- Main scale of a micrometer with 25 mm travel, read to half a millimetre; also turned to correct zero.
- Datum: rear face of the flange that it seats on; distances run rearward.
- Turns on a fixed tube of 11.95 mm diameter, between the 13.6 mm flange at 0 and a ring nut at 28.8. It must not be clamped.
- A bowed spring, 14 mm wide and centred at 10.3, presses on its bore from the tube.
- A rotating thimble with a 14.3 mm bore runs over it. The thimble's edge is at 2.8 at zero and moves back 25 mm, 0.5 mm a turn.
- The user turns it with a pin spanner, with the thimble in place.
- Oil, coolant and rubbing fingers; lines must stay legible.
- Yearly need: 3,000.

The bore is 12 mm for an easy turn on the tube, and the outside 14 mm, which leaves 0.15 mm all round under the thimble. The length of 28.74 mm gives 0.06 mm of end play, so the nut can be tight while the sleeve still turns.

It is turned from free-cutting steel, engraved and satin chromed against rust and glare. A datum line runs along it. From 2.8 mm on, 51 cross lines follow at 0.5 mm, whole millimetres on one side of the datum line and halves on the other, so neighbours don't crowd. Every fifth millimetre is 2.4 mm long, the others 1.6 mm. The grooves are 0.1 mm deep and 0.2 mm wide. Chromed like the rest, they would show only by their shadow, which oil dulls, so they are filled with black enamel after chroming. It is wiped off the surface and baked, so that oil and coolant don't soften it, and rubbing fingers pass over it.

Without figures, the user must count lines and can misread by 5 mm. So 0, 5, 10, 15 and 20 stand at the ends of their long lines, 1.5 mm high, engraved as deep and wide as the lines and filled like them. They are upright with the thimble on the right. The line at 25 has no figure: at 2.1 mm wide, it would run 0.11 mm past the sleeve's end.

A 1.5 mm spanner hole lies opposite the datum line, 1.8 mm from the front. There the thimble leaves it open even at zero.

CAD program (FreeCAD, mm):

```python
"""Scale sleeve."""

from math import degrees
import FreeCAD as App
import Part
from FreeCAD import Vector

STROKE = 25
PITCH = 0.5
EDGE, LEAD_IN = 0.2, 0.4
BOSS_AT = 32
BOSS_L = 17
BOSS_END = BOSS_AT + BOSS_L
BARREL_D = 12
FLANGE_T = 1.5
FLANGE_SUNK = 1.3
FLANGE_AT = BOSS_END - FLANGE_SUNK
NUT_AT = 78
SCALE_D, SCALE_END_PLAY, TICK_DEPTH = 14, 0.06, 0.1  # it seats on the flange, and the sleeve nut keeps it there
SCALE_AT, THIMBLE_AT = FLANGE_AT + FLANGE_T, BOSS_END + 3
SCALE_L = NUT_AT - SCALE_END_PLAY - SCALE_AT
SCALE_TICK, SCALE_LONG_TICK = 1.6, 2.4  # under the thimble
SPANNER_HOLE_D, SPANNER_HOLE_Z = 1.5, 1.8  # in the side wall, opposite the datum line
LONG_EVERY = 5
FIGURE_W, FIGURE_H, FIGURE_GAP = 0.9, 1.5, 0.3  # the gap is between figures, and from them to their line
# Outlines of the figures, in strokes as wide as the lines; the 1 has a flag, so that it isn't taken for a line
FIGURES = {
    "0": [[(0.2, 0), (0.7, 0), (0.9, 0.2), (0.9, 1.3), (0.7, 1.5), (0.2, 1.5), (0, 1.3), (0, 0.2)],
          [(0.3, 0.2), (0.6, 0.2), (0.7, 0.3), (0.7, 1.2), (0.6, 1.3), (0.3, 1.3), (0.2, 1.2), (0.2, 0.3)]],
    "1": [[(0.5, 0), (0.7, 0), (0.7, 1.5), (0.5, 1.5), (0.2, 1.2), (0.2, 0.92), (0.5, 1.22)]],
    "2": [[(0, 0), (0.9, 0), (0.9, 0.2), (0.27, 0.2), (0.9, 0.93), (0.9, 1.3), (0.7, 1.5), (0, 1.5),
           (0, 1.3), (0.6, 1.3), (0.7, 1.2), (0.7, 1), (0, 0.19)]],
    "5": [[(0, 0), (0.7, 0), (0.9, 0.2), (0.9, 0.65), (0.7, 0.85), (0.2, 0.85), (0.2, 1.3), (0.9, 1.3),
           (0.9, 1.5), (0, 1.5), (0, 0.65), (0.6, 0.65), (0.7, 0.55), (0.7, 0.3), (0.6, 0.2), (0, 0.2)]],
}


def scale_ticks():
    """Each tick of the main scale: z, and the degrees that it runs round from the datum line; half millimetres lie on the other side."""
    lengths = [SCALE_TICK if k % (2 * LONG_EVERY) else SCALE_LONG_TICK for k in range(round(STROKE / PITCH) + 1)]
    return [(THIMBLE_AT - SCALE_AT + k * PITCH, (-1) ** k * degrees(2 * length / SCALE_D)) for k, length in enumerate(lengths)]


def closed_wire(points):
    return Part.makePolygon(points + points[:1])


r = SCALE_D / 2
bore_r = BARREL_D / 2
vee = [(r - TICK_DEPTH, 0), (r + TICK_DEPTH, -2 * TICK_DEPTH), (r + TICK_DEPTH, 2 * TICK_DEPTH)]
profile = [
    (bore_r + LEAD_IN, 0),
    (r - EDGE, 0),
    (r, EDGE),
    (r, SCALE_L - EDGE),
    (r - EDGE, SCALE_L),
    (bore_r + LEAD_IN, SCALE_L),
    (bore_r, SCALE_L - LEAD_IN),
    (bore_r, LEAD_IN),
]
sleeve = Part.Face(closed_wire([Vector(0, y, z) for y, z in profile])).revolve(Vector(0, 0, 0), Vector(0, 0, 1), 360)

# the datum line
sleeve = sleeve.cut(Part.Face(closed_wire([Vector(x, y, 0) for x, y in vee])).extrude(Vector(0, 0, SCALE_L)))

ticks = []
for z, turn in scale_ticks():
    tick = Part.Face(closed_wire([Vector(x, 0, z + dz) for x, dz in vee]))
    ticks.append(tick.revolve(Vector(0, 0, 0), Vector(0, 0, turn), abs(turn)))
sleeve = sleeve.cut(ticks)

# the figures, upright with the thimble on the right; like the lines, they are filled with black enamel after chroming
core = Part.makeCylinder(r - TICK_DEPTH, SCALE_L)
figure_turn = degrees((SCALE_LONG_TICK + FIGURE_GAP + FIGURE_H / 2) / r)
figure_step = FIGURE_W + FIGURE_GAP
figures = []
for number in range(0, STROKE, LONG_EVERY):
    digits = str(number)
    start = THIMBLE_AT - SCALE_AT + number - (len(digits) * figure_step - FIGURE_GAP) / 2
    for n, digit in enumerate(digits):
        outlines = [
            closed_wire([Vector(0, FIGURE_H / 2 - v, start + n * figure_step + u) for u, v in outline])
            for outline in FIGURES[digit]
        ]
        figure = Part.makeFace(outlines, "Part::FaceMakerBullseye").extrude(Vector(r + TICK_DEPTH, 0, 0))
        figures.append(figure.rotated(Vector(0, 0, 0), Vector(0, 0, 1), figure_turn).cut(core))
sleeve = sleeve.cut(figures)

spanner_hole = Part.makeCylinder(SPANNER_HOLE_D / 2, SCALE_D, Vector(0, 0, SPANNER_HOLE_Z), Vector(-1, 0, 0))
sleeve = sleeve.cut(spanner_hole)

result = sleeve
Part.show(result)
```
